Needed: the upper cover for the body of a crop-spraying drone, 400 a year. It keeps rain, spray and hose water off the electronics, lives in full sun and comes off for service.

Heights are from the arms' axis, places from the body's centre (x across, y rear).
- It meets a lower shell at height 0, with a 1 mm gap for an edge seal made for 2 mm panels. The shell's rim has flat sides 150 mm from the centre at 0 degrees, 162 at 22, 178 at 60 and 171 at 90, mirrored to all four quarters.
- Six arms leave at 0, 60, 120 degrees and so on, each in a 45 mm rubber grommet centred on height 0.
- Four M3 standoffs at x = ±52, y = ±56 end at height 56. Their screws have 7 mm sealing washers.
- Inside, units reach height 48 within x = ±27, y = ±82, and screw heads reach 30 as far out as x = ±22, y = ±148.

Sun, water and 400 pieces a year point to vacuum-formed ASA: it weathers well, and one open mould gives the whole shell. I form it with a 1.8 mm wall, which fits the edge seal, and rout the rim and holes afterwards.

The sides follow the lower shell's rim and lean in by 4 degrees, so that the cover leaves its mould. Edges are rounded to 8 mm, because a sharp corner would draw thin.

The roof is flat over the four standoffs, with its inside at height 56. From there it falls by 10 degrees to the sides, 21 degrees to the ends and 17 degrees at the corners. Water runs off, the folds between the facets stiffen the thin wall, and the screw heads near the ends stay clear.

The rim stops 0.5 mm above the arms' axis, half of the seam's gap. Six half-round notches of 45 mm close on the grommets. The four 4.5 mm holes leave play for a formed part, and the sealing washers cover them.

The model, in build123d:

```python
"""Canopy."""

import functools
import math
from build123d import *

def sin(a):
    return math.sin(math.radians(a))


def cos(a):
    return math.cos(math.radians(a))


def tan(a):
    return math.tan(math.radians(a))


ARM_ANGLES = range(0, 360, 60)
ARMS = range(len(ARM_ANGLES))
MAST_ARMS = (0, 3)
CLEAR = {3: 3.4, 4: 4.5, 5: 5.5, 6: 6.6}  # clearance holes
WAIST = ((0, 150), (22, 162), (60, 178), (90, 171))  # one quarter: direction of each side, distance from the centre
COVER_WALL, COVER_EDGE, COVER_DRAFT, COVER_SEAM = 1.8, 8, 4, 1
ROOF_X, ROOF_Y, ROOF_CORNER_Y = 63, 100, 80
ROOF_SIDE_SLOPE, ROOF_END_SLOPE, ROOF_CORNER_SLOPE = 10, 21, 17
ARM_NOTCH_D = 45
PLATE_T = 2
PLATE_GAP = 48
PLATE_Z = PLATE_GAP / 2
INNER_POSTS = [(x, y) for x in (-52, 52) for y in (-56, 56)]
SHELL_STANDOFF = 7
CANOPY_STANDOFF = 28
LID_Z = PLATE_Z + 2 * PLATE_T
ROOF_Z = LID_Z + CANOPY_STANDOFF + COVER_WALL
BELLY_Z = -(PLATE_Z + PLATE_T + SHELL_STANDOFF + COVER_WALL)
ALONG_X = Rot(0, 90, 0)


def arm_face(k):
    """Distance of the cover's side that the arm passes."""
    return dict(WAIST)[0 if k in MAST_ARMS else 60]


def mirrored(facets, across_y=False):
    """Facets (a point, the outward normal) with their mirror images."""
    images = {}
    for (x, y, z), (a, b, c) in facets:
        for sx in (1, -1):
            for sy in (1, -1) if across_y else (1,):
                images.setdefault((round(sx * a, 6), round(sy * b, 6), c), (Vector(sx * x, sy * y, z), Vector(sx * a, sy * b, c).normalized()))
    return list(images.values())


def faceted(facets, edge, wall, blank=None):
    """The body within the facets, its edges rounded; with a wall, the room inside it."""
    with BuildPart() as part:
        add(blank or Solid.make_box(800, 800, 800, Plane((-400, -400, -400))))
        for point, normal in facets:
            split(bisect_by=Plane(point - normal * edge, z_dir=normal), keep=Keep.BOTTOM)
        offset(amount=edge - wall, kind=Kind.ARC)
    return part.part


@functools.cache
def cover_body(side, wall):
    """The canopy (side 1) or the lower shell (-1) as a solid that runs on past the seam."""
    sides = [((r * cos(a), r * sin(a), 0), (cos(a), sin(a), side * tan(COVER_DRAFT))) for a, r in WAIST]
    roof = [((0, 0, ROOF_Z), (0, 0, 1)),
            ((ROOF_X, 0, ROOF_Z), (tan(ROOF_SIDE_SLOPE), 0, 1)),
            ((0, ROOF_Y, ROOF_Z), (0, tan(ROOF_END_SLOPE), 1)),
            ((ROOF_X, ROOF_CORNER_Y, ROOF_Z), (tan(ROOF_CORNER_SLOPE) * cos(55), tan(ROOF_CORNER_SLOPE) * sin(55), 1))]
    ends = roof if side > 0 else [((0, 0, BELLY_Z), (0, 0, -1))]
    return faceted(mirrored(sides + ends + [((0, 0, -side * 20), (0, 0, -side))], True), COVER_EDGE, wall)


def cover(side):
    with BuildPart() as part:
        add(cover_body(side, 0))
        add(cover_body(side, COVER_WALL), mode=Mode.SUBTRACT)
        split(bisect_by=Plane.XY.offset(side * COVER_SEAM / 2), keep=Keep.TOP if side > 0 else Keep.BOTTOM)
        with Locations(*[Rot(0, 0, ARM_ANGLES[k]) * Pos(arm_face(k), 0, 0) * ALONG_X for k in ARMS]):
            Cylinder(ARM_NOTCH_D / 2, 20, mode=Mode.SUBTRACT)
    return part.part


with BuildPart() as part:
    add(cover(1))
    with Locations(*INNER_POSTS):
        Hole(CLEAR[4] / 2)

result = part.part
```
